- Keeps a rotary table's spindle from lifting out of its body. It is set until the end play just vanishes, and must then stay put while the table turns with it.
- Datum: the seat at the bottom of a 47 mm round well in the body. The well opens 16 mm from the seat, on a face that lies on the machine's bed, so nothing may stand out of it.
- Spindle: M25 × 1.5, its threaded end 12 mm from the seat.
- A hardened washer, 25 × 42 × 1 mm, lies between seat and nut.
- Worst pull: 1,100 N along the axis, with the table standing and work overhanging.
- Tools reach it only from the well's open end.
- Cutting oil and way oil; 1,500 a year.

The difficulty is holding a fine setting on a nut that can only be reached from its end. A second nut would shift the play as it was tightened, so this one locks on its own thread. A 1 mm slit runs in from one side to 5 mm past the middle and leaves two 4 mm leaves. An M3 screw draws them together, which puts their threads out of step and binds them on the spindle. The uncut side acts as the spring that opens them again.

It is turned from C45 and blackened, with the bearing face and thread cut in one chucking so that the face runs square. At 42 mm it covers the washer and clears the well by 2.5 mm all round. The pull spreads over about 780 mm², so 1,100 / 780 = 1.4 MPa. At 9 mm thick it ends 6 mm inside the well. Four 3.2 mm holes in the outer face take a pin spanner, since there is no room for one round the rim.

CAD program (build123d, mm):

```python
"""Spindle nut, from its outer face at Z = 0; Z runs into the well, to the bearing face at Z = 9."""

from build123d import *

SPINDLE_THREAD = 25
NUT_D = 42
NUT_T = 9
NUT_PCD = 34
NUT_HOLE = 3.2
NUT_HOLE_DEPTH = 2.5
NUT_SCREW = 3
NUT_CLEAR = 3.4
NUT_CBORE = 6
NUT_CBORE_DEPTH = 2.5
SLIT_Z, SLIT_W, SLIT_X = 4, 1, -5  # slit past the middle, so that its leaves spring back
UP = (Align.CENTER, Align.CENTER, Align.MIN)

with BuildPart() as nut:
    Cylinder(NUT_D / 2, NUT_T, align=UP)
    Hole(SPINDLE_THREAD / 2)
    chamfer(nut.edges().filter_by(GeomType.CIRCLE), 0.5)
    with PolarLocations(NUT_PCD / 2, 4, 45):
        Cylinder(NUT_HOLE / 2, NUT_HOLE_DEPTH, align=UP, mode=Mode.SUBTRACT)
    with Locations((NUT_PCD / 2, 0)):
        for d, depth in ((NUT_SCREW, NUT_T), (NUT_CLEAR, SLIT_Z), (NUT_CBORE, NUT_CBORE_DEPTH)):
            Cylinder(d / 2, depth, align=UP, mode=Mode.SUBTRACT)
    with Locations((SLIT_X, 0, SLIT_Z)):  # the screw closes this slit and binds the thread
        Box(NUT_D, NUT_D, SLIT_W, align=(Align.MIN, Align.CENTER, Align.MIN), mode=Mode.SUBTRACT)

result = nut.part
```
